A C-shaped aluminium arc, carrying an X-ray tube and an intensifier, rolls through a fixed holder. Hardened steel wheels run in a groove in each side of the arc and press outward on the groove's outer wall. This part protects that wall.

Radii are from the arc's centre, angles from the X-ray beam.
- Wall: radius 999.35, 22 deep, from 24° to 168.5°. Plates close both ends.
- Wheels: 52.5 diameter, 18 wide, running 1 to 19 in from the groove's mouth. Their outermost point can be set between radius 996.5 and 998.0.
- Wheels travel from 33° to 157°.
- Load: about 1.5 kN a wheel, estimated, rolling many times a day.
- 120 a year, two to each arc.

Hard wheels on a soft aluminium wall call for a hard running face between them. I use spring steel strip, bought hard and rolled to the wall's curve, so nothing needs heat treatment afterwards.

The wheels' setting range leaves 1.35 to 2.85 for strip and adhesive. I choose 2 mm with a 0.05 glue line, which puts the running face at 997.3, near the middle of that range. Contact pressure is about 360 MPa on a band 0.33 wide. Two millimetres down it has spread to about 30 MPa, which the aluminium carries easily.

The strip is 22 wide and fills the groove's depth, so the wheel never runs on an edge. It is one piece from end to end of the arc. That leaves no joint in the wheels' path, and the end plates keep it from creeping out. It stops 1 mm short of each plate. It is 2.5 m long: with no room at its ends, a strip cut slightly over length would hold a plate off the arc, and for every 10 °C of cooling the aluminium shrinks 0.3 more than the steel. The 2 mm in all take 40 °C of cooling, which needs 1.2, and leave 0.8 for a strip cut too long. The wheels stop more than 150 short of the strip's ends.

The model, in build123d:

```python
"""Frontal outer race."""

import math
from collections import namedtuple
from build123d import *

SIDES = (1, -1)
PLATE = 20
GROOVE = 52.7
ARC_HALF = 90
GROOVE_FLOOR = 68
GROOVE_MIDDLE = -9
TRACK_THICK = 2
GLUE_LINE = 0.05
END_ROOM = 1  # from each end of the strip to the arc's end plate, for cutting and for cold
GROOVE_IN, GROOVE_OUT = (GROOVE_MIDDLE - side * (GROOVE / 2 + TRACK_THICK) for side in SIDES)
TUBE_AXIS = 780
TUBE_FOOT = 135
HORN_LEAN = math.degrees(math.asin((TUBE_FOOT + PLATE) / TUBE_AXIS))
Arc = namedtuple("Arc", "radius start end holder rollers backs")
FRONTAL = Arc(980, 24, 180 - HORN_LEAN, 190, (-12, -7, 7, 12), (-12, -7, 7, 12))


def grid(length, width, x=0, y=0):
    return [(x + i * length / 2, y + j * width / 2) for i, j in ((-1, -1), (1, -1), (1, 1), (-1, 1))]


def corners(points):
    """Each corner of a closed outline, with the ways to its two neighbours and its radius."""
    flat = [Vector(*p[:2]) for p in points]
    return [(p, (flat[k - 1] - p).normalized(), (flat[(k + 1) % len(flat)] - p).normalized(), sum(points[k][2:])) for k, p in enumerate(flat)]


def outline(points):
    """A face through (x, y) corners; a third number rounds that corner."""
    ends, edges = [], []
    for p, back, on, radius in corners(points):
        half = math.radians(back.get_angle(on)) / 2
        ends.append((p + back * (radius / math.tan(half)), p + on * (radius / math.tan(half))))
        if radius:
            edges.append(Edge.make_three_point_arc(ends[-1][0], p + (back + on).normalized() * (radius / math.sin(half) - radius), ends[-1][1]))
    edges += [Edge.make_line(ends[k - 1][1], ends[k][0]) for k in range(len(ends)) if (ends[k - 1][1] - ends[k][0]).length > 1e-6]
    face = Face(Wire(edges))
    return face if face.normal_at().Z > 0 else -face


def swept(arc, section, mode=Mode.ADD):
    face = Plane.XZ.rotated((0, 0, arc.start)) * outline([(arc.radius + u, z) for u, z in section])
    revolve(face, Axis.Z, arc.end - arc.start, mode=mode)


arc = FRONTAL
margin = math.degrees(END_ROOM / (arc.radius + GROOVE_OUT))

with BuildPart() as strip:
    swept(arc._replace(start=arc.start + margin, end=arc.end - margin), grid(TRACK_THICK, ARC_HALF - GROOVE_FLOOR, GROOVE_OUT - GLUE_LINE - TRACK_THICK / 2))

result = strip.part
```
